Two rotors of a four-rotor camera toy turn anticlockwise, seen from above; this is their propeller. The other two turn clockwise, on the same carriers. Owners fit spares themselves.

- Lift: 43 g at about 4,800 rpm for no more than 5 mN m, and up to 74 g at 6,250 rpm.
- Neighbouring shafts are 160 mm apart; keep at least 15 mm between discs.
- Carrier (heights from its top face): 4.0 mm across at the top, widening downward by 0.7 degrees a side over 13.5 mm, with two flats 3.2 mm apart in the top 4.5 mm. It takes a 1.7 mm screw from above, with a 3.2 mm head.
- The pod's roof is 16 mm below that face.
- A 10 mm cap covers the screw. It has four sprung fingers, 6.1 mm long: a 7.5 mm neck for 4.4 mm under its rim, then an 8.2 mm bead. It must click in and come off by fingernail.
- It will hit furniture and fingers.
- 200,000 a year.

Slow, large blades need least power, so the propeller nearly fills the room: 136 mm across, with 24 mm between discs. Polypropylene bends on impact where a stiffer plastic would snap.

The chord is widest, 21 mm, near a third of the radius, and 11 mm at the tip. Pitch falls from 29 degrees at radius 18 mm to 8 at the tip, as the blade's speed rises. Thickness falls from 1.3 mm at radius 10 mm to 0.8 mm at the tip. At full lift each blade carries 0.36 N; taken at radius 51 mm, it bends the root, at the hub's edge, to roughly 5 MPa. The lift and torque need a test.

The bore has the carrier's taper and flats, with four small crush ribs that centre it.

The 11 mm hub is a cup over a 1.2 mm floor for the screw. Two ledges inside catch the cap's bead by 0.3 mm a side. Openings through the floor let mould pins form their undersides. A notch in the rim admits a fingernail.

The clockwise propeller fits the same carrier, and on the wrong rotor either would push the aircraft down at that corner. So a raised A, 4 mm high and 0.2 mm proud, stands on top of each blade near radius 20 mm. The upper shell's designer is asked for the same letter, as high and as proud, on the roofs of the two pods that take this propeller, and for a B on the other two. The clockwise propeller's designer is asked for a B on its blades: if it is drawn as this one's mirror image, its A still reads A.

The blades' edges are 0.75 mm thick, and at full speed the tips meet fingers at 45 m/s, where square corners would cut. From 10 mm off the axis outward the edges are therefore half round, about 0.4 mm in radius, and the rims of the tips are rounded to 0.3 mm. Nearer the hub the edges stay square for the blend, and end in a step of up to 0.5 mm; they move at less than 9 m/s there. Rounding doesn't soften the blow itself.

The model, in CadQuery:

```python
"""Propeller A. Turns anticlockwise, seen from above. Z is up; the top face of the carrier, here called the sleeve, is at Z = 29."""

import math
from functools import cache
import cadquery as cq

WALL = 0.9
DRAFT, FINE_DRAFT = 1, 0.7  # degrees, on walls, pockets and bosses, and on ribs and seats
PLAY = 0.1  # a side, between pieces that locate each other
LEAD_IN = 0.3
CLEAR_D = 1.9
CRUSH_RIB_W = 0.5
SEAT_GRIP = 0.02
SLEEVE_D = 4
SLEEVE_TOP = 29
SLEEVE_FLATS = 3.2
SLEEVE_FLATS_H = 4.5
BLADE_ROWS = [
    (3, 3, 34.5, -3.3, 29.6, 1.5), (10, 5.3, 34.2, -7.4, 26.6, 1.3), (18, 7.4, 33.6, -11.2, 23.4, 1.1),
    (23, 7.8, 33.2, -11.2, 23.5, 1), (45, 6.6, 31.2, -8.8, 25.7, 0.9), (68, 5.3, 29.3, -6, 27.7, 0.8)]
BLADE_EDGE, CAMBER, TIP_R, BLADE_BLEND = 0.75, 0.05, 1.2, 0.8
EDGE_CUT, RIM_R = 0.5, 0.3  # what the half-round edges replace of the square ones; rounding of the tip's rim
JOINT_STEP, JOINT_LAP = 0.05, 0.1  # where pieces of the blade join, one starts this far inside the other
LETTER_AT, LETTER_RISE = (20, -2), 0.23  # upward; it stands 0.2 proud of the sloping blade
STEM_D, STEM_Z, HUB_D, HUB_Z, HUB_WAIST, HUB_TOP = 6.5, 15.5, 11, 27.5, 32, 36.7
PIP_D, PIP_ANGLE, PIP_H = 1.4, 48, 0.8
CAP_D = 10
HUB_FLOOR = 1.2
HUB_BORE = 8.5
HUB_LEDGE = (2.4, 4.4)
HUB_LEDGE_D = 7.6
PRY_NOTCH, PRY_ANGLE = (3, 0.8), 130  # for a fingernail under the cap's rim


def slope(degrees):
    return math.tan(math.radians(degrees))


def steps(first, last, count):
    return [first + (last - first) * k / (count - 1) for k in range(count)]


def row_at(rows, x):
    """The row at x, on smooth curves that pass through the given rows and never overshoot them."""
    rates = [[(v - u) / (b[0] - a[0]) for u, v in zip(a, b)] for a, b in zip(rows, rows[1:])]
    slopes = [rates[0], *([2 * p * q / (p + q) if p * q > 0 else 0 for p, q in zip(a, b)] for a, b in zip(rates, rates[1:])), rates[-1]]
    k = sum(row[0] < x for row in rows[1:-1])
    h = rows[k + 1][0] - rows[k][0]
    t = (x - rows[k][0]) / h
    return [(1 + 2 * t) * (1 - t) ** 2 * a + t * (1 - t) ** 2 * h * p + t * t * (3 - 2 * t) * b + t * t * (t - 1) * h * q
            for a, b, p, q in zip(rows[k], rows[k + 1], slopes[k], slopes[k + 1])]


def post(d, z0, z1, draft=DRAFT):
    """A round post that is d across at z1 and widens by the draft toward its foot at z0."""
    return turned([(0, z0), (d / 2 + abs(z1 - z0) * slope(draft), z0), (d / 2, z1), (0, z1)])


def bore(d, z0, z1, draft=0, lead=LEAD_IN):
    """The room of a hole with its chamfered mouth at z0 and its end, d across, at z1."""
    way, mouth = math.copysign(1, z1 - z0), d / 2 + abs(z1 - z0) * slope(draft)
    return turned([(0, z0), (mouth + lead, z0), (mouth, z0 + way * lead), (d / 2, z1), (0, z1)])


def turned(profile):
    """The outline (radius, z) revolved about Z."""
    return cq.Workplane("XZ").polyline(profile).close().revolve(360, (0, 0, 0), (0, 1, 0))


def pair(shape, radius=0, angle=0):
    """The shape twice, half a turn apart about Z, moved out by the radius from the given angle on."""
    return cq.Workplane("XY").polarArray(radius, angle, 360, 2).eachpoint(lambda loc: shape.moved(loc))


def blade_line(r, lift=0):
    """Leading edge, crown and trailing edge of the blade's mean line at radius r; lift is 1 on its back and -1 on its face."""
    _, lead_y, lead_z, trail_y, trail_z, thick = row_at(BLADE_ROWS, r)
    corner = TIP_R - math.sqrt(max(TIP_R**2 - max(r - BLADE_ROWS[-1][0] + TIP_R, 0) ** 2, 0))
    lead, trail = cq.Vector(r, lead_y, lead_z), cq.Vector(r, trail_y, trail_z)
    way = (lead - trail).normalized()
    steep = cq.Vector(0, 0, lift / way.y)
    crown = lead + (trail - lead) * 0.4 + cq.Vector(0, 0, 2 * CAMBER * (lead_y - trail_y))
    return [lead - way * corner + steep * (BLADE_EDGE / 2), crown + steep * (thick - BLADE_EDGE / 2),
        trail + way * corner + steep * (BLADE_EDGE / 2)]


BLADE_STATIONS = steps(BLADE_ROWS[0][0], BLADE_ROWS[-1][0], 20)
ROUND_FROM, RIM_FROM = BLADE_STATIONS[2], BLADE_ROWS[-1][0] - RIM_R


def blade():
    """The blade with square edges. Only its root is kept, for the blend at the hub."""
    sections = []
    for r in BLADE_STATIONS:
        back, face = blade_line(r, 1), blade_line(r, -1)[::-1]
        sections.append(cq.Wire.assembleEdges([cq.Edge.makeBezier(back), cq.Edge.makeLine(back[-1], face[0]),
            cq.Edge.makeBezier(face), cq.Edge.makeLine(face[-1], back[0])]))
    return cq.Solid.makeLoft(sections)


def trimmed(line, start, end):
    """Control points of what is left of a blade's line when these lengths are cut from its ends."""
    a, b, c = line
    u, v = start / (2 * (b - a).Length), 1 - end / (2 * (c - b).Length)
    at = lambda s, t: a * ((1 - s) * (1 - t)) + b * (s + t - 2 * s * t) + c * (s * t)
    return [at(u, u), at(u, v), at(v, v)]


def round_edge(start, end, out):
    """Half a circle, nearly, from the back to the face or the other way."""
    bulge = out * ((end - start).Length * 2 / 3)
    return cq.Edge.makeBezier([start, start + bulge, end + bulge, end])


def round_section(r, inset=0, lap=0):
    """The blade's section at radius r with round edges, made smaller by the inset and set back toward the hub by the lap."""
    middle = blade_line(r)
    chord = (middle[0] - middle[2]).normalized()
    outs = [(end - middle[1]).normalized() for end in middle[::2]]
    sides = []
    for lift in (1, -1):
        line = blade_line(r, lift)
        cuts = [EDGE_CUT + (corner - end).dot(out) for corner, end, out in zip(line[::2], middle[::2], outs)]
        move = cq.Vector(-lap, lift * inset * chord.z, -lift * inset * chord.y)
        sides.append([p + move for p in trimmed(line, *cuts)])
    back, face = sides[0], sides[1][::-1]
    return cq.Wire.assembleEdges([cq.Edge.makeBezier(back), round_edge(back[-1], face[0], outs[1]),
        cq.Edge.makeBezier(face), round_edge(face[-1], back[0], outs[0])])


@cache
def outer_blade():
    """The blade with round edges. It starts inside the end of the root."""
    return cq.Solid.makeLoft([round_section(ROUND_FROM, JOINT_STEP), *(round_section(r) for r in (*BLADE_STATIONS[3:-1], RIM_FROM))])


def blade_tip():
    """The last of the blade, with its rim rounded in flats. It starts inside the blade's end."""
    turns = [math.radians(degrees) for degrees in (30, 60, 90)]
    return cq.Solid.makeLoft([round_section(RIM_FROM, JOINT_STEP, JOINT_LAP),
        *(round_section(RIM_FROM + RIM_R * math.sin(turn), RIM_R * (1 - math.cos(turn))) for turn in turns)], True)


def blade_letter():
    """The raised A on the blade's back, its top outward. It tells this propeller from the clockwise one."""
    raised = outer_blade().moved(cq.Location((0, 0, LETTER_RISE)))
    return (
        cq.Workplane(cq.Plane((*LETTER_AT, 20), (0, -1, 0), (0, 0, 1)))
        .polyline([(-1.6, -2), (-0.9, -2), (-0.6, -1), (0.6, -1), (0.9, -2), (1.6, -2), (0.4, 2), (-0.4, 2)]).close()
        .polyline([(-0.42, -0.4), (0.42, -0.4), (0, 1)]).close()
        .extrude(20)
        .intersect(cq.Workplane(obj=raised))
        .val()
    )


def drive_flats(play):
    """What the two flats take from the top of the sleeve. They key the propeller, so that its screw carries no torque."""
    inner, high = SLEEVE_FLATS / 2 + play, SLEEVE_FLATS_H - 2 * play
    return (
        cq.Workplane("XY", origin=(0, 0, SLEEVE_TOP - high))
        .pushPoints([(0, side * (inner + 3) / 2) for side in (1, -1)])
        .rect(6, 3 - inner)
        .extrude(high)
    )


def hub_cup():
    return bore(HUB_BORE, HUB_TOP, SLEEVE_TOP + HUB_FLOOR, FINE_DRAFT, 0.2)


def ledge_windows():
    """The ways up through the hub's floor for the pins that form the undersides of its two ledges."""
    width, high = HUB_LEDGE
    return (
        cq.Workplane("XY", origin=(0, 0, HUB_Z))
        .pushPoints([(0, side * (HUB_LEDGE_D / 2 + 2 * PLAY)) for side in (1, -1)])
        .rect(width + 0.4, 1.1)
        .extrude(HUB_TOP - high - HUB_Z, taper=FINE_DRAFT)
    )


def stem_bore():
    """It has the sleeve's taper and flats. Four crush ribs along it centre the propeller and hold it square."""
    ribs = (
        cq.Workplane("XY", origin=(0, 0, STEM_Z + 2 * LEAD_IN))
        .polarArray(SLEEVE_D / 2, 45, 360, 4)
        .rect(1, CRUSH_RIB_W)
        .extrude(SLEEVE_TOP - STEM_Z)
    )
    return (
        bore(SLEEVE_D + 2 * PLAY, STEM_Z, SLEEVE_TOP, FINE_DRAFT, 0.2)
        .cut(ribs)
        .union(post(SLEEVE_D - SEAT_GRIP, STEM_Z, SLEEVE_TOP, FINE_DRAFT))
        .cut(drive_flats(PLAY / 2))
    )


hub_r, stem_r = HUB_D / 2, STEM_D / 2
propeller = turned([(0, STEM_Z), (stem_r - 0.1, STEM_Z), (stem_r + 0.1, HUB_Z), (hub_r - 0.5, HUB_Z), (hub_r - 0.1, HUB_Z + 0.4),
                    (hub_r, HUB_WAIST), (hub_r - 0.1, HUB_TOP), (0, HUB_TOP)])
propeller = propeller.union(pair(blade()))
propeller = (
    propeller.edges("%BSPLINE")
    .filter(lambda edge: all(math.hypot(end.X, end.Y) < hub_r + PLAY for end in edge.Vertices()))
    .fillet(BLADE_BLEND)
)

root_end = ROUND_FROM + JOINT_LAP
beyond = cq.Workplane("XY", origin=(root_end, -15, 20)).box(70 - root_end, 30, 20, centered=False)
propeller = (
    propeller.cut(pair(beyond.val()))  # leaves the root
    .union(pair(outer_blade()))
    .union(pair(blade_tip()))
    .union(pair(blade_letter()))
)

pip = post(PIP_D - 0.1, BLADE_ROWS[0][2] - 0.5, HUB_TOP + PIP_H)
propeller = propeller.union(pair(pip.val(), CAP_D / 2 + PIP_D / 2 + PLAY / 2, PIP_ANGLE)).cut(hub_cup())

# two ledges that the cap's bead snaps under
ledges = (
    cq.Workplane("XY", origin=(0, 0, HUB_TOP - HUB_LEDGE[1]))
    .rect(HUB_LEDGE[0], HUB_BORE + WALL)
    .extrude(HUB_LEDGE[1])
    .cut(bore(HUB_LEDGE_D, HUB_TOP, HUB_WAIST, FINE_DRAFT, 0.3))
)
pry_notch = (
    cq.Workplane("XY")
    .rect(3, PRY_NOTCH[0])
    .extrude(PRY_NOTCH[1], taper=DRAFT)
    .rotate((0, 0, 0), (1, 0, 0), 180)
    .translate((hub_r - 0.5, 0, HUB_TOP))
    .rotate((0, 0, 0), (0, 0, 1), PRY_ANGLE)
)
screw_hole = cq.Workplane("XY", origin=(0, 0, STEM_Z)).circle(CLEAR_D / 2).extrude(HUB_TOP - STEM_Z)
propeller = (
    propeller.union(ledges)
    .cut(pry_notch)
    .cut(ledge_windows())
    .cut(stem_bore())
    .cut(screw_hole)
)

result = propeller
```
